Both aiming axes of a water cannon use the same worm, two per robot and 200 a year. It must hold the cannon still with the motor off, as there is no brake.

The bronze wheel is bought: 56 teeth, module 2, throated for a right-hand single start of 24 mm pitch diameter. Its axis is 68.2 mm from the worm's.

Along the worm's axis, measured from its point nearest the wheel's axis, the inner faces of two 15 x 32 x 9 bearings are at ±58 mm. They sit in one 32 mm bore, and the worm goes in through that bore. A gearmotor drives one end by a tang 5 mm wide and 8 mm deep. A screwdriver must turn the other end when the power is off.

Peak torque at the wheel is 95 N m, worm speed up to 112 rpm, in grease.

Holding without a brake settles the thread. One start of module 2 on 24 mm has a lead angle of 4.8°, so it locks while friction stays above about 0.08. That makes the choice of grease important. At rest, steel on bronze in a plain EP grease has about 0.1 or more, which holds; graphite or MoS2 in the grease can take it below 0.08, so neither is allowed. A shaking jet can make even a locked worm creep. Before the first robot is released, both axes must therefore hold still under the full jet with the motors off; if one creeps, its gearmotor needs a brake with a hand release, as a screwdriver must still turn the worm when the power is off.

Steel slides on bronze under 95 / 0.0562 = 1.7 kN, so the flanks must be hard and smooth. 16MnCr5 is turned and threaded soft, then case-hardened, with journals ground and flanks polished.

The thread is 40 mm long and 28 mm over its tips, so it passes the 32 mm bore. Its ends are chamfered by 3 mm. Necks of 18 mm run out to ±58 and give each bearing a shoulder. The journals are ground to k5, 15.001 to 15.009 mm, a light press (the program draws 15.012, as the rings' bores run under size), with a 14.4 mm relief at the shoulder where the grinding wheel runs out.

Both ends have the same slot, 5 mm wide and 8 deep. One takes the tang and the other a screwdriver, and the worm fits either way round.

CAD program (FreeCAD, mm):

```python
"""Worm. One right-handed start; a gap lies on +x at z = 0."""

import FreeCAD as App
import Part
from FreeCAD import Vector
from math import asin, cos, degrees, pi, radians, tan


WORM_BEARING = (15, 32, 9)
TIGHT = 0.012  # about the tightness of a k5 journal in its ring, all drawn on the journal
MODULE = 2
WORM_D = 24
LEAD_ANGLE = degrees(asin(MODULE / WORM_D))
WORM_LEAD = pi * MODULE / cos(radians(LEAD_ANGLE))
WORM_HALF = 20
WORM_NECK = 18
WORM_SHOULDER = 58


def half_section(*points):
    """A wire of (r, z) points to revolve about z; a third number chamfers that corner."""
    path = []
    for before, point, after in zip(points[-1:] + points[:-1], points, points[1:] + points[:1]):
        here = Vector(point[0], 0, point[1])
        if len(point) > 2:
            for other in (before, after):
                path.append(here + (Vector(other[0], 0, other[1]) - here).normalize() * point[2])
        else:
            path.append(here)
    return Part.makePolygon(path + path[:1])


def both_ends(*points):
    """A half section's points, followed by their mirror images in z = 0."""
    return [*points, *[(p[0], -p[1], *p[2:]) for p in reversed(points)]]


def revolve(section):
    """The solid that a half section sweeps about z."""
    return Part.Face(section).revolve(Vector(0, 0, 0), Vector(0, 0, 1), 360)


WORM_END, WORM_SLOT = WORM_SHOULDER + WORM_BEARING[2], (5, 8)  # in both ends: for the gearmotor's tang, and for a screwdriver
WORM_ROOT, WORM_TIP = WORM_D / 2 - 1.25 * MODULE, WORM_D / 2 + MODULE
WORM_GAP = WORM_LEAD / 2 - 2.5 * MODULE * tan(radians(20))  # at the root
WORM_JOURNAL, WORM_RELIEF = WORM_BEARING[0] + TIGHT, (14.4, WORM_SHOULDER + 2)


def make_worm_blank(stock=0):
    """The worm before threading. Stock is what grinding takes off the journals' radius; it is 0 for the finished worm."""
    journal, (relief, reach) = WORM_JOURNAL / 2 + stock, WORM_RELIEF
    shaft = revolve(half_section(*both_ends((0, WORM_END), (journal, WORM_END, 0.5 + stock), (journal, reach), (relief / 2, reach))))
    shaft.rotate(Vector(0, 0, 0), Vector(0, 0, 1), 90)  # puts the seam of its round faces in the slots
    body = revolve(half_section(*both_ends((0, WORM_SHOULDER), (WORM_NECK / 2, WORM_SHOULDER),
                                           (WORM_NECK / 2, WORM_HALF), (WORM_TIP, WORM_HALF, 3))))
    return body.fuse(shaft)


flare = WORM_GAP / 2 + (WORM_TIP + 0.5 - WORM_ROOT) * tan(radians(20))
gap = half_section((WORM_ROOT, -WORM_GAP / 2), (WORM_TIP + 0.5, -flare), (WORM_TIP + 0.5, flare), (WORM_ROOT, WORM_GAP / 2))
helix = Part.makeLongHelix(WORM_LEAD, 8 * WORM_LEAD, WORM_D / 2, 0)
thread = Part.Wire(helix).makePipeShell([gap], True, True)
thread.translate(Vector(0, 0, -4 * WORM_LEAD))  # both its ends lie clear of the worm

part = make_worm_blank().cut(thread)
for z in (WORM_END - WORM_SLOT[1], -WORM_END):
    part = part.cut(Part.makeBox(WORM_SLOT[0], WORM_NECK, WORM_SLOT[1], Vector(-WORM_SLOT[0] / 2, -WORM_NECK / 2, z)))

result = part
Part.show(result)
```
